The step counter of a home trainer has one push key. It works through an opening of 20.5 x 5.5 mm with round ends, in a case wall 2 mm thick. Below, on the opening's centre, a small switch has a plunger of 3.5 mm whose tip lies 5.2 mm under the case's outer face and travels 0.3 mm. The key goes in from inside before the circuit board and mustn't fall out through the opening. Under the wall there is room for 24 x 8 mm, also with round ends. It should be easy to find at a glance and to press with a fingertip. Yearly need is 60,000.

The switch has its own spring, so the key can simply ride on the plunger. It is moulded in red ABS, which stands out and needs no paint.

The button is 20 x 5 mm, 0.25 mm clear of the opening all round, and stands 1.5 mm proud, so that it is still above the case after its 0.3 mm of travel. Its top edge is rounded by 1 mm for the finger. A 1 mm flange, 22 x 7 mm, keeps it from coming out. The flange rests 0.4 mm below the wall, so that it can't hold the switch down if sizes add up badly.

A stem 5.4 mm across reaches down to the plunger and ends flat at its tip. A recess over the tip, 0.3 mm deep and 3.8 mm wide, wouldn't keep the two in line: the key can lift 0.4 mm, out of the recess, and then shift 0.25 mm, where the recess would have only 0.15 mm of room a side. Its rim could then land on the plunger, which would leave 0.1 mm of the 0.4 mm under the wall. The flat end needs no lining up: at 5.4 mm it covers the 3.5 mm plunger wherever the opening lets the key go.

Two pockets from below, one each side of the stem, thin the ends of the button. With these alone it would stay solid between them, 6.5 x 5 mm and 6.7 mm high with the stem, and its top would sink there as it cools. So a hole 2.2 mm wide and 4.8 mm deep, up the middle of the stem, cores the solid part. It leaves 1.4 mm of wall at the button's long sides, 2.15 mm toward the pockets and 1.9 mm at its top, and is too narrow for the plunger to enter.

The part in FreeCAD (millimetres):

```python
"""Counter key. It rides on the switch's plunger, with play under the case wall.
z runs up, and z = 0 lies 4 mm under the case's outer face."""

import math

import FreeCAD as App
import Part
from FreeCAD import Vector

BEZEL_H = 4
CASE_WALL = 2
KEY = (20, 5)
KEY_PLAY = 0.4
BOARD_Z = -5.5
SWITCH_H = 4.3
CEILING = BEZEL_H - CASE_WALL
KEY_BASE = CEILING - KEY_PLAY - 1

Z_AXIS = Vector(0, 0, 1)


def slot(length, width, z):
    """Face with round ends, long side along x, at height z."""
    x = (length - width) / 2
    r = width / 2
    return Part.Face(
        Part.Wire(
            [
                Part.LineSegment(Vector(-x, -r, z), Vector(x, -r, z)).toShape(),
                Part.Arc(
                    Vector(x, -r, z), Vector(x + r, 0, z), Vector(x, r, z)
                ).toShape(),
                Part.LineSegment(Vector(x, r, z), Vector(-x, r, z)).toShape(),
                Part.Arc(
                    Vector(-x, r, z), Vector(-x - r, 0, z), Vector(-x, -r, z)
                ).toShape(),
            ]
        )
    )


def tapered_slot(length, width, z, height, taper):
    """Solid with round ends that narrows upwards by taper degrees a side."""
    x = (length - width) / 2
    r = width / 2
    r_top = r - height * math.tan(math.radians(taper))
    middle = Part.Face(
        Part.makePolygon(
            [
                Vector(-x, -r, z),
                Vector(-x, r, z),
                Vector(-x, r_top, z + height),
                Vector(-x, -r_top, z + height),
                Vector(-x, -r, z),
            ]
        )
    ).extrude(Vector(2 * x, 0, 0))
    half_cone = Part.makeCone(r, r_top, height, Vector(0, 0, z), Z_AXIS, 180)
    right = half_cone.rotated(Vector(0, 0, 0), Z_AXIS, -90).translated(Vector(x, 0, 0))
    left = right.rotated(Vector(0, 0, 0), Z_AXIS, 180)
    return middle.multiFuse([right, left]).removeSplitter()


stem = KEY_BASE - BOARD_Z - SWITCH_H

key = tapered_slot(*KEY, KEY_BASE, BEZEL_H + 1.5 - KEY_BASE, 1)
top = max(key.Faces, key=lambda f: f.CenterOfMass.z)
key = key.makeFillet(1, top.Edges)

# flange and stem
key = key.fuse(slot(KEY[0] + 2, KEY[1] + 2, KEY_BASE).extrude(Vector(0, 0, 1)))
for x in (-6, 6):
    key = key.cut(Part.makeBox(5.5, 2.2, 3, Vector(x - 5.5 / 2, -2.2 / 2, KEY_BASE)))
stem_base = Vector(0, 0, BOARD_Z + SWITCH_H)
key = key.fuse(Part.makeCylinder(2.7, stem, stem_base))

# hole up the middle of the stem, to the height of the pockets
key = key.cut(Part.makeCylinder(2.2 / 2, stem + 3, stem_base))

result = key.removeSplitter()
Part.show(result)
```
